Places are (rearward, up) from the floor midway between the axles; depths run outward from the chassis' side wall, in mm.

- Job: carries a pool robot's right-hand running gear and closes the case round its gears.
- Chassis bosses: 8.9 across, 10.5 deep, at (-56, 80), (-26, 32), (16, 100), (36, 28).
- Roller bushes: 30 across, narrowing outward to 29.6, with a key on top 4 wide and 1.2 high, at (±134, 44), flange face at 10.5, end at 28.6.
- Pulleys: bore 11.3, narrowing outward to 10.8, from 18 to 40, at (45, 114), (-52, 25), (0, 25). The outer cover is held there and at (0, 66), at 40.5.
- Gears, from 1 to 9: tip radius 15.6 at (80, 122), 38.4 at (74.4, 72.3), 31.6 at the rear axle. The first has a screw head 5.6 across, out to 12.2. The second turns on a steel sleeve, 12 across and 10.5 long, over a stub of the chassis. It needs an end stop at 9.3, and its sleeve a plate at 10.5 and a screw to clamp it.
- Wheels' flanges begin at 14; the hollow inside them is 65 across and ends at 29.
- Screws: thread-forming, 3.9 x 13; the outer cover's heads bear at 43.2.
- Loads: at worst the robot's 76 N on one pulley; on the rear bush the gears' 110 N, with 3 N m at the roller.
- Wet, sandy. 20,000 a year.

Rollers and pulleys on this side hang on one plate, so one moulding sets their centres. It is a dish in ABS with a plate 2.5 thick, whose rim ends 0.2 off the chassis wall and closes round the gears. A rib across the dish shuts the gear case off in front. The outer face lies at 13, clear of the wheels.

Four sockets fit over the chassis' bosses, so the screws only clamp. The bush housings reach out to 28, inside the wheels, to carry the rollers close under the tracks. The gears' 110 N, even at a housing's end, gives under 1 MPa at its root.

The pulleys turn on moulded stubs of 11 mm, which taper to 10.5 as the bores do, cored from behind. All 76 N on one, 11.4 mm from its shoulder, gives about 7.5 MPa. The outer cover screws to the same stubs.

A small ring stops the idler endwise, and a 7 mm hole clears the pinion's screw head.

The model, in CadQuery:

```python
"""Right support. x runs rearward and y up, from the brief's datum; z runs outward from the robot's middle, and the chassis' side wall lies at z = 163."""

import math
import cadquery as cq

THIN = 2.5
DRAFT = 1
PLAY = 0.3  # wet running fits, on the diameter
CORNER_R = 1.5
PILOT = 3.1
CLEAR = 4.3
BOSS_D = 8.8
PILOT_DEPTH = 11.5
AXLE_Y, AXLE_Z = 134, 44  # the tracks reach past the body at both ends, and meet a wall first
FRONT_AXLE, REAR_AXLE = (-AXLE_Y, AXLE_Z), (AXLE_Y, AXLE_Z)
CLEAT, BAND, TOOTH = 2, 3.5, 3  # layers of the track, from the outside in
PULLEY_R = 16.5
PULLEY_FROM = 181
STUB_D = 11
UPPER_PULLEY = (45, 114)  # gives the loop 90 pitches
ROAD_ROLLERS = [(y, CLEAT + BAND + TOOTH + PULLEY_R) for y in (-52, 0)]
PULLEYS = [UPPER_PULLEY, *ROAD_ROLLERS]
COVER_POST = (0, 66)
STUBS = [*PULLEYS, COVER_POST]
SIDE_X = 163
PLATE_X = 173.5
PLATE_OUT = 176
JOURNAL_END = 192
STUB_END = 203.5
BUSH_D = 30
BUSH_KEY = 4
SUPPORT_R = 36
SIDE_BOSSES = [(-56, 80), (-26, 32), (16, 100), (36, 28)]
MODULE = 2
GEAR_X = 164
GEAR_WIDTH = 8
PINION_TEETH = 13
IDLER_TEETH = 37
ROLLER_TEETH = 29
PINION = (80, 122)
IDLER_SLEEVE_D = 12
IDLER_HUB, IDLER_END = 18, GEAR_X + GEAR_WIDTH
CASE_FRONT = 26


def tan(degrees):
    return math.tan(math.radians(degrees))


def cos(degrees):
    return math.cos(math.radians(degrees))


def sin(degrees):
    return math.sin(math.radians(degrees))


def polar(r, degrees):
    return r * cos(degrees), r * sin(degrees)


def bearing_of(a, b):
    """Direction from a to b, in degrees."""
    return math.degrees(math.atan2(b[1] - a[1], b[0] - a[0]))


def wraps(circles):
    """For circles (x, y, r) in anticlockwise order: the angles at which a taut band meets and leaves each."""
    leave = [bearing_of(a, b) - math.degrees(math.acos((a[2] - b[2]) / math.dist(a[:2], b[:2]))) for a, b in zip(circles, circles[1:] + circles[:1])]
    return [(leave[k - 1], leave[k - 1] + (leave[k] - leave[k - 1]) % 360) for k in range(len(circles))]


def hull(circles, z, inset=0):
    arcs = []
    for (x, y, r), (a0, a1) in zip(circles, wraps(circles)):
        arcs.append([(x + (r - inset) * cos(a), y + (r - inset) * sin(a)) for a in (a0, (a0 + a1) / 2, a1)])
    outline = cq.Workplane("XY", origin=(0, 0, z)).moveTo(*arcs[0][0])
    for arc, following in zip(arcs, arcs[1:] + arcs[:1]):
        outline = outline.threePointArc(arc[1], arc[2]).lineTo(*following[0])
    return outline.close().val()


def at_each(points, solid):
    return cq.Workplane("XY").pushPoints(points).eachpoint(lambda loc: solid.moved(loc))


def peg(d, base, tip, draft=DRAFT):
    """A boss or core pin, d across at its base, that narrows toward its tip."""
    length = abs(tip - base)
    return cq.Solid.makeCone(d / 2, d / 2 - length * tan(draft), length, cq.Vector(0, 0, base), cq.Vector(0, 0, tip - base))


def round_peg(d, base, tip, r, draft=DRAFT):
    """A core whose tip is rounded, so that it leaves no notch."""
    return cq.Workplane(obj=peg(d, base, tip, draft)).faces(">Z").edges().fillet(r).val()


def rods(points, d, start, end):
    return cq.Workplane("XY", origin=(0, 0, start)).pushPoints(points).circle(d / 2).extrude(end - start)


def pilot(mouth, depth=PILOT_DEPTH, d=PILOT):
    """The hole in which a screw forms its thread."""
    return peg(d + depth * tan(0.6), mouth + 0.01, mouth - depth, 0.6)


def pad(x0, x1, y0, y1, z0, z1, draft=DRAFT):
    """A rib, pad or pocket that narrows from z0 toward z1."""
    inset = abs(z1 - z0) * tan(draft)
    return (
        cq.Workplane("XY", origin=((x0 + x1) / 2, (y0 + y1) / 2, z0))
        .rect(x1 - x0, y1 - y0)
        .workplane(offset=z1 - z0)
        .rect(x1 - x0 - 2 * inset, y1 - y0 - 2 * inset)
        .loft(ruled=True)
    )


def idler_at():
    to_roller, to_pinion = (MODULE * (IDLER_TEETH + teeth) / 2 for teeth in (ROLLER_TEETH, PINION_TEETH))
    span = math.dist(REAR_AXLE, PINION)
    off = math.degrees(math.acos((to_roller**2 + span**2 - to_pinion**2) / (2 * to_roller * span)))
    y, z = polar(to_roller, bearing_of(REAR_AXLE, PINION) + off)
    return AXLE_Y + y, AXLE_Z + z


SUPPORT_LOOP = [(*FRONT_AXLE, SUPPORT_R), (*REAR_AXLE, SUPPORT_R), (*PINION, 19.5), (*UPPER_PULLEY, 22)]


def bush_form(end, key_end, grow=0, past=0):
    """A bush's keyed outside; grown, it is the seat."""
    start = PLATE_X - past
    body = cq.Workplane(obj=peg(BUSH_D + 2 * grow + 2 * past * tan(0.6), start, end, 0.6))
    key = pad(-BUSH_KEY / 2 - grow, BUSH_KEY / 2 + grow, 0, BUSH_D / 2 + 1.2 + grow, start, key_end, draft=0.6)
    return body.union(key).val()


dish = (
    cq.Workplane(obj=cq.Solid.makeLoft([hull(SUPPORT_LOOP, SIDE_X - 1, 2.3), hull(SUPPORT_LOOP, PLATE_X, 2.55)], True))
    .cut(pad(CASE_FRONT - 0.9, CASE_FRONT + 0.9, 0, 200, PLATE_X + 1, SIDE_X + 0.2, draft=0.6))
    .faces(">Z")
    .edges()
    .fillet(THIN / 2)
)

support = (
    cq.Workplane(obj=cq.Solid.makeLoft([hull(SUPPORT_LOOP, SIDE_X + 0.2), hull(SUPPORT_LOOP, PLATE_OUT, 0.25)], True))
    .faces(">Z")
    .edges()
    .fillet(1.5)
    .cut(dish)
)

# housings and stub feet, rounded where they meet the plate
support = (
    support.union(at_each([FRONT_AXLE, REAR_AXLE], peg(BUSH_D + 6.2, PLATE_OUT - 1, JOURNAL_END - 1)))
    .union(at_each(STUBS, peg(STUB_D + 3, PLATE_OUT - 1, PULLEY_FROM - 0.4)))
    .edges("%CIRCLE")
    .filter(lambda e: e.IsClosed() and abs(e.Center().z - PLATE_OUT) < 0.01)
    .fillet(CORNER_R)
)

support = (
    support.cut(at_each([FRONT_AXLE, REAR_AXLE], bush_form(JOURNAL_END, JOURNAL_END, PLAY / 2, 1)))
    .union(at_each(STUBS, peg(STUB_D, PULLEY_FROM - 1, STUB_END, 0.6)))
    .cut(at_each(STUBS, round_peg(6.6, PLATE_X - 1, STUB_END - PILOT_DEPTH - 2, CORNER_R)))
    .cut(at_each(STUBS, pilot(STUB_END)))
    .union(rods(SIDE_BOSSES, BOSS_D + 4.4, PLATE_X - 2.5, PLATE_X + 1))  # sockets that locate it
    .cut(rods(SIDE_BOSSES, BOSS_D + PLAY, PLATE_X - 3, PLATE_X))
)

# the idler's hub runs against it
ring = (
    cq.Workplane("XY", origin=(*idler_at(), IDLER_END + PLAY))
    .circle((IDLER_HUB - 0.4) / 2)
    .circle((IDLER_SLEEVE_D + 1) / 2)
    .extrude(THIN)
)

result = (
    support.union(ring)
    .cut(rods([*SIDE_BOSSES, idler_at()], CLEAR, PLATE_X - 1, PLATE_OUT + 1))
    .cut(rods([PINION], 7, PLATE_X - 1, PLATE_OUT + 1))
)
```
